The filling chute of a toy's bead hopper needs a cap that a child opens and shuts with one hand, and that can't get lost.

Datum: the chute's open end and the top of the sill across its bottom.
- Chute: 56.6 mm wide at most; roof 27.1 mm above the sill. The sill is 1.6 mm thick, flush with the end.
- Hinge axis: 17 mm inside the end, 29.7 mm above the sill. Two lugs stand 32.4 mm apart. From each, a 2 mm steel pin reaches 6 mm inward.
- Between the lugs the roof is cut away from just behind the axis to the end.
- It must hold shut when the cannon tilts and shakes, and stay open by itself for filling.
- Wet gel beads lie behind it. A dam across the chute holds back their water; its near face is 5 mm inside the end, its top 5.1 mm above the sill. Nothing limits the room outside.
- One per toy, 30,000 a year.

Hinge, lid and latch can be one ABS moulding, with no spring or separate catch. Slides form the pin holes and the top of the hinge flap.

The cap is a shallow cup with 1.6 mm side walls whose outline follows the chute's end, 0.2 mm clear of it. A tongue 32 mm wide runs back through the cut in the roof to a 4.8 mm knuckle. Its bores are 2.15 mm on the 2 mm pins. A heel on the tongue meets the chute's roof at 135°, past the upright, so the cap rests there while beads go in. Its centre of mass is then only about 9° past the upright, so the cannon must be level for filling, or tilted with the chute's open end up: with that end more than 9° down, the cap falls shut.

The latch is a strip of the bottom wall, 6 mm wide, freed by two 1 mm slits. Its 1 mm barb snaps over the sill and hooks behind it. Lifting the barb 0.9 mm, about 10 mm from its root, strains the 1.6 mm wall by about 2%. That is high for ABS that is flexed often, so the latch needs a cycle test.

The model, in CadQuery:

```python
"""Chute cap, shut. x points out of the chute and z up; the chute's open end lies at x = 77, the sill's top at z = 90.9."""

import math
import cadquery as cq

SIDES = (-1, 1)
DEEP_DRAFT = 0.6
INSIDE_CORNER = 0.8
GEAR_BORE = 2.15
HOPPER_SEAM = 104
CHUTE_ENDS, CHUTE_TOP, CHUTE_WALL = (-4.8, 77), 118, 1.6
CHUTE_SECTION = [(19, 87), (19.6, 91), (24, 91), (28, 96), (28.3, HOPPER_SEAM), (28, 112), (22, CHUTE_TOP)]
HINGE_X, HINGE_Z, HINGE_KNUCKLE, HINGE_HALF_WIDTH, HINGE_LUG, HINGE_PIN, HINGE_GAP = 60, 120.6, 4.8, 16, 4, 10, 0.2
CAP_OPENS = 135  # past centre, so that it stays open
CAP_FACE = [(88, 91), (83, CHUTE_TOP)]
CATCH_WIDTH = 6
CATCH_SLIT = 1
CATCH_ROOT = 85
CATCH_BARB = 1


def polar(radius, angle, about=(0, 0)):
    return (about[0] + radius * math.cos(math.radians(angle)), about[1] + radius * math.sin(math.radians(angle)))


def both_sides(half):
    return [*half, *((-a, b) for a, b in reversed(half))]


HINGE_END = HINGE_HALF_WIDTH + HINGE_GAP + HINGE_LUG
SILL_X = CHUTE_ENDS[1] - CHUTE_WALL
CAP_RIM, CAP_OUTLINE, CAP_DRAFT, CAP_STOP_RADIUS = CHUTE_ENDS[1] + 0.2, both_sides(CHUTE_SECTION[2:]), 3, 3.5
CAP_STOP = polar(CAP_STOP_RADIUS, 180 + math.degrees(math.asin((HINGE_Z - CHUTE_TOP) / CAP_STOP_RADIUS)) - CAP_OPENS, (HINGE_X, HINGE_Z))
CATCH_HEEL, CATCH_TIP = SILL_X - 0.6 * CATCH_BARB, SILL_X - 2.2 * CATCH_BARB

(low_x, low_z), (high_x, high_z) = CAP_FACE
outward = cq.Vector(high_z - low_z, 0, low_x - high_x).normalized()
knuckle = HINGE_Z - HINGE_KNUCKLE / 2
tongue = [(HINGE_X, knuckle), (HINGE_X + 2, knuckle - 0.03), (HINGE_X + 2, CHUTE_TOP - 1.3), (CAP_RIM + 1, CHUTE_TOP - 1.6), (CAP_RIM + 1, CHUTE_TOP - 0.1), (HINGE_X + 4, CHUTE_TOP + 0.1),
          (HINGE_X + 2.2, HINGE_Z + 0.9), (HINGE_X + 0.6, HINGE_Z + 3), CAP_STOP]
catch = [(CAP_RIM, low_z), (SILL_X + 0.05, low_z), (CATCH_HEEL, low_z - CATCH_BARB), (CATCH_HEEL - 0.4, low_z - CATCH_BARB + 0.05), (CATCH_TIP, low_z + 0.2), (CATCH_TIP + 0.1, low_z + 1.2), (CAP_RIM, low_z + CHUTE_WALL)]

rim = cq.Plane(origin=(CAP_RIM, 0, 0), xDir=(0, 1, 0), normal=(1, 0, 0))
depth = low_x + 1 - CAP_RIM
# all that lies beyond the cap's sloping face
beyond = cq.Workplane(cq.Plane(origin=(low_x, 0, low_z), xDir=(0, 1, 0), normal=outward)).rect(200, 200).extrude(20)

cap = (
    cq.Workplane(rim)
    .polyline(CAP_OUTLINE)
    .close()
    .extrude(depth, taper=CAP_DRAFT)
    .cut(beyond)
    .faces(">X")
    .edges()
    .chamfer(1)
)
room = (
    cq.Workplane(rim)
    .polyline(CAP_OUTLINE)
    .close()
    .offset2D(-CHUTE_WALL)
    .extrude(depth, taper=CAP_DRAFT)
    .cut(beyond.translate(outward * -2))
    .faces(">X")
    .edges()
    .fillet(INSIDE_CORNER)
)
cap = cap.cut(room)

slits = (
    cq.Workplane(rim)
    .pushPoints([(side * (CATCH_WIDTH + CATCH_SLIT) / 2, low_z + 1) for side in SIDES])
    .rect(CATCH_SLIT, 5)
    .extrude(CATCH_ROOT - CAP_RIM, taper=DEEP_DRAFT)
)
cap = cap.cut(slits)  # frees the catch
cap = cap.union(cq.Workplane("XZ", origin=(0, CATCH_WIDTH / 2, 0)).polyline(catch).close().extrude(CATCH_WIDTH))

barrel = cq.Workplane("XZ", origin=(HINGE_X, HINGE_HALF_WIDTH, HINGE_Z)).circle(HINGE_KNUCKLE / 2).extrude(2 * HINGE_HALF_WIDTH)
hinge = cq.Workplane("XZ", origin=(0, HINGE_HALF_WIDTH, 0)).polyline(tongue).close().extrude(2 * HINGE_HALF_WIDTH).union(barrel)
cap = cap.union(hinge)
for side in SIDES:
    pin_hole = (
        cq.Workplane("XZ", origin=(HINGE_X, side * HINGE_HALF_WIDTH, HINGE_Z))
        .circle(GEAR_BORE / 2)
        .extrude(side * (HINGE_HALF_WIDTH - (HINGE_END - HINGE_PIN - 0.5)))
    )
    cap = cap.cut(pin_hole)

result = cap
```
